This pivot carries one side of a towing gripper that rocks 7 degrees each way whenever the robot or its cart crosses a sill. It is held in a steel lug, 8 mm thick with a reamed 12 mm bore, and turns in a dry flanged bush of 12 mm bore and 9 mm overall length whose flange faces the lug at a distance of 2.5 mm. The towing load reaches 1,300 N across the pivot at the middle of the bush, 7 mm from the lug's face; a matching pivot on the far side faces the other way, and between them they must keep the gripper central within about half a millimetre each side. No grease is allowed near the cartons, and 20 a year are wanted.

Every feature is round about one axis, so I turn it from bar. 303 cuts cleanly and does not rust against the dry bush.

One end is a spigot of 12.04 mm, 8 mm long, which presses into the lug with 0.04 mm of interference and has a tapered lead-in. Then comes a collar, 18 mm across and 2 mm thick. It stops the pivot at the right depth and leaves 0.5 mm to the bush's flange, so the two collars keep the gripper central.

The journal is 11.94 mm across, for a running fit. It keeps its full diameter for 10 mm, which carries it past the far end of the bush, and ends in a 0.8 mm chamfer for entry.

The weakest place is at the lug's face: 1,300 N x 7 mm over a 12 mm section is about 53 MPa, well within what 303 bears.

CAD program (CadQuery, mm):

```python
"""Trunnion."""

import cadquery as cq

GRIPPER_T = 8
TRUNNION_COLLAR = (18, 2)
TRUNNION_L = 10
PIN_D = 12
RUN = 0.06


def turned(*outline):
    """Revolves an outline of (radius, z) about z."""
    return cq.Workplane("XZ").polyline(outline).close().revolve(360, (0, 0), (0, 1))


ROLLER_PRESS = 0.04

spigot, journal, (collar, rise) = (PIN_D + ROLLER_PRESS) / 2, (PIN_D - RUN) / 2, TRUNNION_COLLAR

result = turned((0, -GRIPPER_T), (spigot - 0.5, -GRIPPER_T), (spigot, 1 - GRIPPER_T), (spigot, 0), (collar / 2, 0), (collar / 2, rise), (journal, rise),
                (journal, rise + TRUNNION_L), (journal - 0.8, rise + TRUNNION_L + 0.8), (0, rise + TRUNNION_L + 0.8))
```
